At the front of a luggage carrier, each side rail has to be joined to a stud that stands out of the hood's sloping nose. The joining piece is yours.

Work in the plane in which the stud ends, 16 mm off the nose and parallel to it. Zero is level with the stud, on the rail's centre line; x runs up the slope. The stud is 6 mm in diameter and sits 3 mm to one side of that line. The rail is a 10 mm round steel bar. It lies just under the plane, touching it, and begins at x = 16. The slope is 61 degrees from level when the tractor stands on its four wheels.

Over bumps about 70 N comes down on each side. It is in plain view and gets rained on. Two per tractor, so 400 a year.

Stud and rail both meet the same plane from below, so a flat strip on top joins them without any bend. I cut it by laser from 2 mm S235 and weld both to its underside.

It is 20 mm wide, which covers the stud in spite of its 3 mm offset and leaves 5 mm each side of the rail for a weld. It starts 6 mm below the stud's centre and ends at x = 46, so 30 mm of rail lies under it.

The part of the load that is square to the strip is 70 N × cos 61° = 34 N. Over the 16 mm from stud to rail that makes 0.54 N m. The part along the strip, 70 N × sin 61° = 61 N, runs in the rail's axis, 6 mm under the middle of the strip's thickness, and adds 0.37 N m. Together that is 0.91 N m, and 20 × 2 mm takes it at 68 N/mm², where S235 yields at 235. The corners are rounded, 7 mm at the upper end and 2 mm at the stud. Powder coating follows once the carrier is welded.

CAD program (CadQuery, mm):

```python
"""Rack bracket."""

import cadquery as cq

BRACKET_W, BRACKET_L, BRACKET_T, BRACKET_END = 20, 52, 2, 6

low, top = -BRACKET_END, BRACKET_L - BRACKET_END

result = (
    cq.Workplane("XY")
    .box(BRACKET_L, BRACKET_W, BRACKET_T, centered=(False, True, False))
    .translate((low, 0, 0))
    .edges("|Z and <X")
    .fillet(2)
    .edges("|Z and >X")
    .fillet(7)
)
```
